On a belt drive's 12 mm shaft, a toothed pulley must run at a set distance from the bearing beside it. This part keeps that distance.

- Inboard neighbour: a 6001 ball bearing, 12 x 28 x 8, flush with the face of its housing. Its inner ring is 17.1 across at the face and turns with the shaft; the outer ring stands still.
- Outboard neighbour: the pulley's hub, 20 across, whose face is 12.5 from the bearing.
- The pulley is locked to the shaft by its own set screw, so no torque passes through here.
- Speed up to 420 rpm, light end load only.
- It must slide on by hand.
- 600 a year.

It is a plain sleeve, turned and parted from 6061 bar. With no torque and little end load, aluminium is strong enough, and indoors it needs no coating.

The length is the 12.5 gap. The outside diameter is the one that can go wrong: it must press on the turning inner ring and stay off the outer one. At 16 it lies inside the ring's 17.1 and still leaves a 1.9 wall. The bore is 12.2, so the sleeve slides over the shaft without a fit to hold.

CAD program (CadQuery, mm):

```python
"""Pulley spacer."""

import cadquery as cq

HUB_L, RIM_T, FACE_W = 8, 1, 17
PULLEY_MID = HUB_L + RIM_T + FACE_W / 2
Y_BELT_X = 870
SHAFT = 12
PILLOW_X = 820
PILLOW_T = 20

spacer = (
    cq.Workplane("XY")
    .circle(16 / 2)
    .circle((SHAFT + 0.2) / 2)
    .extrude(Y_BELT_X - PULLEY_MID - PILLOW_X - PILLOW_T)
)

result = spacer
```
